- One long side of the tray into which chips are shovelled above a conveyor belt.
- Datum: shop floor and the conveyor's midplane.
- The casing's side wall is 4.76 mm thick, its outer face at 200 mm, its top edge 330 mm up.
- The belt is 300 mm wide. Fixed strips over its edges reach 325 mm up. Chips must not fall between belt and wall.
- The open stretch is 1030 mm long, with an upright plate at each end to join to.
- Rim no higher than 500 mm above the floor, and no further than 450 mm from the midplane.
- Wet chips, knocks from shovels.
- Two to a machine, 80 a year.

A shovel needs a wider target than a 300 mm belt, and the gap beside the belt has to be covered. One folded sheet does both.

Its inner flange lies flat on the wall's top edge, from 150 to 210 mm off the midplane. Inward it reaches the belt's edge, 5 mm above the fixed strips. Outward it stands 10 mm past the wall, leaving a corner underneath for the weld.

From there the sheet rises outward at about 19° and ends in an upright lip 30 mm high. The rim is 400 mm from the midplane and 425 mm up. That is too flat for wet chips to slide by themselves; they are raked in. A steeper side would raise the rim or narrow the tray.

S235 sheet of 3.04 mm is laser-cut and folded twice, with inside radii of one and a half thicknesses, then welded and painted. The lip also stiffens the free edge against shovels.

The part in FreeCAD (millimetres):

```python
"""Tray flare. x runs outward from the conveyor's midplane, y up from the wall's top edge, 330 mm above the floor."""

import FreeCAD as App
import Part
from FreeCAD import Vector

T3 = 3.04
CASING_W = 400
TAIL_Z = 220
CASING_RIM = 110
CASING_LEFT = -3790
TRAY_RIGHT = -2760
TRAY_Z = TAIL_Z + CASING_RIM
TRAY_W = 800
TRAY_TOP = 425
FLARE_IN = 150
FLARE_RISE = 65


def fold(line, thick, width):
    """Sheet bent along its middle line, with left-hand bends; the inside radius is 1.5 thicknesses."""
    points = [Vector(x, y, 0) for x, y in line]
    runs = [(b - a).normalize() for a, b in zip(points, points[1:])]
    normals = [Vector(-d.y, d.x, 0) for d in runs]
    mitres = [(m + n) / (1 + m.dot(n)) for m, n in zip(normals, normals[1:])]
    offsets = [n * (thick / 2) for n in [normals[0], *mitres, normals[-1]]]
    inside = [p + o for p, o in zip(points, offsets)]
    outside = [p - o for p, o in zip(points, offsets)]

    outline = outside + inside[::-1]
    sheet = Part.Face(Part.makePolygon(outline + outline[:1])).extrude(Vector(0, 0, width))

    radius = 1.5 * thick
    for corners, r in ((inside, radius), (outside, radius + thick)):
        for p in corners[1:-1]:
            middle = p + Vector(0, 0, width / 2)
            bend = min(sheet.Edges, key=lambda e: e.CenterOfMass.distanceToPoint(middle))
            sheet = sheet.makeFillet(r, [bend])
    return sheet


FLARE = [(FLARE_IN, T3 / 2), (CASING_W / 2 + 10, T3 / 2), ((TRAY_W - T3) / 2, FLARE_RISE), ((TRAY_W - T3) / 2, TRAY_TOP - TRAY_Z)]

result = fold(FLARE, T3, TRAY_RIGHT - CASING_LEFT)
Part.show(result)
```
